A sumo robot wins by grip, and this tyre provides it. It sits on a metal hub, and the axle runs 16.5 mm above a smooth, clean indoor ring.

The hub, measured from its inner face:
- barrel 26 mm across, up to 19 mm, where a 1 mm thick flange of 29 mm follows
- groove from 5 to 8 mm, 24.8 mm across at its floor
- at 16 mm, five blind radial holes, 4 mm across and 2 mm deep, 60° apart
- in the sixth place, an M4 set screw that is put in and tightened from outside

The two tyres together push with at least 4 N. A jammed wheel can see 0.7 N m, the gearmotor's stall on the full 11.1 V, until its fuse trips. The tyre must not slip on the hub. The yearly need is 400.

Silicone grips a clean, smooth ring well and can be cast at this volume in a simple mould. I cure it directly on the primed hub, so it bonds and also fills the groove and the five holes. A plain ring stretched over the barrel would have only friction to stop it turning.

The pegs alone would not shear off in a jam: 700 / 13 = 54 N over five pegs of 12.6 mm² is about 0.9 MPa, and cast silicone tears at several MPa. The bond, on some 1450 mm² of barrel, would take the same 54 N at only 0.04 MPa. The rib in the groove keeps the tyre from walking sideways.

The tread is a plain cylinder 33 mm across and 19 mm wide, which uses the barrel's full length and leaves 3.5 mm of rubber. On a smooth floor a pattern would only take away contact. Both edges are rounded by 1 mm. A 4.4 mm hole through the tread lets the M4 set screw and its key pass.

The part in FreeCAD (millimetres):

```python
"""Tyre."""

import FreeCAD as App
import Part
from FreeCAD import Vector

LEAD_IN = 0.3
TYRE_D, TYRE_EDGE = 33, 1
WHEEL_W = 20
HUB_D, FLANGE_D, FLANGE_T = 26, 29, 1
GROOVE_D, GROOVE_W, GROOVE_Z = 24.8, 3, 5  # keeps the tyre from sliding off
PEG_D, PEG_DEPTH = 4, 2  # the silicone runs into five holes beside the set screw; these pegs carry the torque
HUB_HOLES = 6
SET_SCREW_Z = 16
KEY_HOLE_D = 4.4


def revolved(points):
    """The solid that a profile of (x, z) points sweeps around the z axis."""
    wire = Part.makePolygon([Vector(x, 0, z) for x, z in points + points[:1]])
    return Part.Face(wire).revolve(Vector(0, 0, 0), Vector(0, 0, 1), 360)


def drilled(d, depth):
    """The room that a 118 degree drill leaves, from z = 0 down."""
    return revolved([(0, 0), (0, -depth - 0.3 * d), (d / 2, -depth), (d / 2, 0)])


def hub_envelope():
    """The hub's outside: axis z, inner face on z = 0."""
    r, g, f, face = HUB_D / 2, GROOVE_D / 2, FLANGE_D / 2, WHEEL_W - FLANGE_T
    hub = revolved([(0, 0), (r, 0), (r, GROOVE_Z), (g, GROOVE_Z), (g, GROOVE_Z + GROOVE_W), (r, GROOVE_Z + GROOVE_W), (r, face), (f, face),
                    (f, WHEEL_W - LEAD_IN), (f - LEAD_IN, WHEEL_W), (0, WHEEL_W)])
    clear = 1  # the drill starts this far outside the hub
    radial = App.Placement(Vector(r + clear, 0, SET_SCREW_Z), App.Rotation(Vector(0, 1, 0), 90))
    for i in range(1, HUB_HOLES):
        turn = App.Placement(Vector(0, 0, 0), App.Rotation(Vector(0, 0, 1), i * 360 / HUB_HOLES))
        hub = hub.cut(drilled(PEG_D, PEG_DEPTH + clear).transformed((turn * radial).toMatrix()))
    return hub


tyre = Part.makeCylinder(TYRE_D / 2, WHEEL_W - FLANGE_T)
tyre = tyre.makeFillet(TYRE_EDGE, [e for e in tyre.Edges if isinstance(e.Curve, Part.Circle)])
tyre = tyre.cut(hub_envelope())
# the set screw goes in here
tyre = tyre.cut(Part.makeCylinder(KEY_HOLE_D / 2, TYRE_D, Vector(0, 0, SET_SCREW_Z), Vector(1, 0, 0)))

result = tyre.removeSplitter()
Part.show(result)
```
